Design the rotating top of a drone's outrunner motor, which must also draw cooling air up through the windings. Heights count down from the face on which the propeller hub sits; four M3 screws on a 24 mm circle hold the hub. The magnet ring, 69.4 mm outside and 66.4 mm inside, begins at 4 mm, and the magnets within it at 7 mm. The steel shaft has a 10.04 mm seat from 1.5 to 7 mm and above it a 13 mm head, 3 mm high, whose upper half stands out of the face and centres the hub. A wave spring, 13.6 mm across, presses up at 7 mm. Standing still beneath are the winding heads, up to 5 mm between radii of 20 and 29 mm, and the stator's iron, up to 7 mm. The part passes on 3.5 N m and 111 N of lift at 6,198 rpm, in dust and spray. Output is 18,000 a year.

Ring, shaft and hub must run true to each other, so the part is turned from aluminium bar. Bore, ring spigot and spring seat are cut in one clamping.

The spigot, 66.36 mm across and 2.5 mm long, centres the magnet ring for bonding. The shaft is pressed into the 10 mm bore, and its head lies in a recess 1.5 mm deep, so the propeller's lift bears on the head and not on the press fit. Peak torque puts 3.5 / 0.012 / 4 = 73 N on each hub screw. A 31 mm boss gives these screws 5.7 mm of thread and stays 1.3 mm above the stator's iron.

Over the windings the underside is recessed to leave 2 mm. Twelve radial passages, 10 mm wide, are milled from below and open at the rim above the ring. They fling air out, so fresh air follows past the windings. The top stays closed against spray, 2 mm thick over the passages.

The top is faced last, and the part is anodised.

CAD program (build123d, mm):

```python
"""Bell. Its rim is a radial fan: air comes in under the magnet ring, passes the windings and is flung out under the closed top.
z points up, and the propeller hub sits on the face at z = 48."""

import math
from build123d import *

DRAFT = 0.6
MOTOR_D = 69.4
TOWER_Z = (15, 40)
STATOR_D = 62
STATOR_Z = (26, 41)
RING_Z, BELL_TOP = (25, 44), 48
VENTS, VENT_W, VENT_R, VENT_TOP = 12, 10, 22, 46        # the fan's passages under the bell's top
BEARING = (10, 22, 6)
BEARING_SPRING = (10.2, 13.6, 1)        # bore, diameter, fitted height
SHAFT_HEAD_D, SHAFT_HEAD_Z = 13, (46.5, 49.5)
HUB_PCD = 24


def lean(height, angle=DRAFT):
    """How far a drafted wall of this height leans in."""
    return abs(height) * math.tan(math.radians(angle))


def turned(point, angle):
    c, s = math.cos(math.radians(angle)), math.sin(math.radians(angle))
    return (point[0] * c - point[1] * s, point[0] * s + point[1] * c)


def spun(profile, on=Plane.XY):
    """A profile (radius, height) revolved about the normal of a plane."""
    return on * Solid.revolve(Face(Wire.make_polygon([(r, 0, h) for r, h in profile])), 360, Axis.Z)


def pin(d, z0, z1, at=(0, 0), widest=None, angle=DRAFT, on=Plane.XY):
    """A round boss or core pin; with widest, it is drafted from that height."""
    levels = [z0, z1] if widest is None else sorted({z0, min(max(widest, z0), z1), z1})
    radii = [(d / 2 - (0 if widest is None else lean(z - widest, angle)), z) for z in levels]
    return on * (Pos(*at) * spun([(0, z0), *radii, (0, z1)]))


def cut(*solids):
    add(list(solids), mode=Mode.SUBTRACT)


HUB_SCREWS = [turned((HUB_PCD / 2, 0), a) for a in (45, 135, 225, 315)]
RING_BORE = MOTOR_D - 3
BELL_FOOT, BELL_SEAT_D = TOWER_Z[1] + BEARING_SPRING[2], 14     # the ring on which the bearings' spring bears
BELL_BOSS_D, BELL_BOSS_Z, BELL_RECESS_D, BELL_RECESS_Z = 31, STATOR_Z[1] + 1.3, STATOR_D + 1.2, 45
SPIGOT_D, SPIGOT_Z = RING_BORE - 0.04, STATOR_Z[1] + 0.5
BELL_UNDER = [(BEARING[0] / 2, BELL_FOOT), (BELL_SEAT_D / 2, BELL_FOOT), (BELL_SEAT_D / 2, BELL_BOSS_Z), (BELL_BOSS_D / 2, BELL_BOSS_Z), (BELL_BOSS_D / 2, BELL_RECESS_Z),
              (BELL_RECESS_D / 2, BELL_RECESS_Z), (BELL_RECESS_D / 2, SPIGOT_Z), (SPIGOT_D / 2, SPIGOT_Z), (SPIGOT_D / 2, RING_Z[1])]

with BuildPart() as bell:
    add(spun([*BELL_UNDER, (MOTOR_D / 2, RING_Z[1]), (MOTOR_D / 2, BELL_TOP - 1), (MOTOR_D / 2 - 1, BELL_TOP), (SHAFT_HEAD_D / 2 + 0.1, BELL_TOP), (SHAFT_HEAD_D / 2 + 0.1, SHAFT_HEAD_Z[0]), (BEARING[0] / 2, SHAFT_HEAD_Z[0])]))
    cut(*(pin(3, 40, 50, p) for p in HUB_SCREWS))
    with BuildSketch(Plane.XY.offset(BELL_FOOT)):
        with PolarLocations(MOTOR_D / 2, VENTS):
            SlotCenterToCenter(MOTOR_D - 2 * VENT_R, VENT_W)
    extrude(amount=VENT_TOP - BELL_FOOT, mode=Mode.SUBTRACT)

result = bell.part
```
